Carries the idler axle of a robot's track and shifts it to tension the belt. Datum: the axle's centre on the hull wall's inner face.
- Wall: 7 mm thick, with a window 17 mm long and 25.2 mm high round the datum.
- Travel: 1.5 mm each way along the hull.
- Floor: inside the wall, the hull's floor rises toward the front at 42°. At 12.5 mm ahead of the datum its top lies 20 mm below the axle.
- Two M3 clamp screws come from outside, 17.5 mm above and below the axle, through slots 3.4 mm high and 6.4 mm long.
- An M3 jack screw lies along the hull, 10 mm below the axle and 3.5 mm out from the datum face. It pushes off the window's rear edge.
- Axle: 8 mm, with a stub 12.5 mm long behind a 10.5 mm collar. An M3 screw with a 10 mm washer in the stub's end draws the collar against the block. The belt pulls the axle to the rear with 120 N, 18.5 mm out from the datum face.
- Window and slots must stay covered against dust at both ends of travel.
- 400 needed a year.

The block is a plate inside the wall with a slider standing in the window, milled in one piece from 6061-T6.

The slider is 14 mm long, the window less 3 mm of travel, and 25 mm high, so the window guides it. It stands 6.8 mm out, 0.2 mm less than the wall, so it doesn't stand proud of the wall's outside.

The plate is 22 × 43 mm. At the end of travel the window's edge is 10 mm from the axle and the plate reaches 11, so it stays shut. Its 6 mm thickness takes the clamp threads. Its corners are rounded to 5 mm, which clears the rising floor by 0.9 mm at the forward end of travel; a square corner would strike it.

Plate and slider together give the axle a bore 12.8 mm long. The belt's 120 N acts 18.1 mm from the middle of it, and the pressure at the bore's ends comes to about 11 MPa, which aluminium bears easily. The jack thread runs right through the slider, 4.5 mm clear of the axle's bore.

The model, in build123d:

```python
"""Tension block."""

from functools import cache
from build123d import *

LEAD = 0.3  # lead-in chamfer of bores and shafts
SIDES = (1, -1)  # above and below the axle
WALL = 7
FRONT_SCREWS_Z = (32, 79.5)
AXLE_Z = 42
BEARING = (8, 16, 5, 10.6)
AXLE_D = BEARING[0]
BLOCK_T = 6
BLOCK = (22, 43)
SLIDER = (14, 25)
SLIDER_R = 1.6
SLIDER_T = WALL - 0.2
BLOCK_SCREW_Z = 17.5
JACK_Z = FRONT_SCREWS_Z[0] - AXLE_Z


def turned(*corners):
    """A solid of revolution about Z through (radius, z) corners; a third size rounds its corner."""
    with BuildPart() as solid:
        with BuildSketch(Plane.XZ) as section:
            Polygon(*[c[:2] for c in corners], align=None)
            for r, z, blend in (c for c in corners if len(c) > 2):
                fillet(section.vertices().sort_by_distance((r, z))[0], blend)
        revolve(axis=Axis.Z)
    return solid.part


def drilled(d, depth, lead=0, point=False):
    """A hole down from z = 0, with a lead-in and a drill's point if asked."""
    mouth = [(d / 2 + lead, 0), (d / 2, -lead)] if lead else [(d / 2, 0)]
    return turned((0, 0), *mouth, (d / 2, -depth), (0, -depth - 0.3 * d * point))


def facing(at, way, across=None):
    """The place at a point whose z looks along way."""
    return Location(Plane(origin=at, x_dir=across, z_dir=way))


def cut(tool, points, way=(0, 0, 1)):
    """Takes a hole out of the part in hand at each point of a face that looks along way."""
    with Locations(*[facing(p, way) for p in points]):
        add(tool, mode=Mode.SUBTRACT)


@cache
def make_tension_block():
    """z = 0 seats on the wall's inside and covers its window and slots; the jack screw in the slider pushes off the window's rear edge"""
    with BuildPart() as block:
        with BuildSketch():
            RectangleRounded(*BLOCK, 5)
        extrude(amount=-BLOCK_T)
        with BuildSketch():
            RectangleRounded(*SLIDER, SLIDER_R)
        extrude(amount=SLIDER_T)
        chamfer(block.faces().sort_by(Axis.Z)[-1].edges(), LEAD)
        cut(drilled(AXLE_D, SLIDER_T + BLOCK_T, LEAD), [(0, 0, SLIDER_T)])
        cut(drilled(3, BLOCK_T), [(0, s * BLOCK_SCREW_Z, 0) for s in SIDES])
        cut(drilled(3, SLIDER[0]), [(SLIDER[0] / 2, JACK_Z, WALL / 2)], (1, 0, 0))
    return block.part


result = make_tension_block()
```
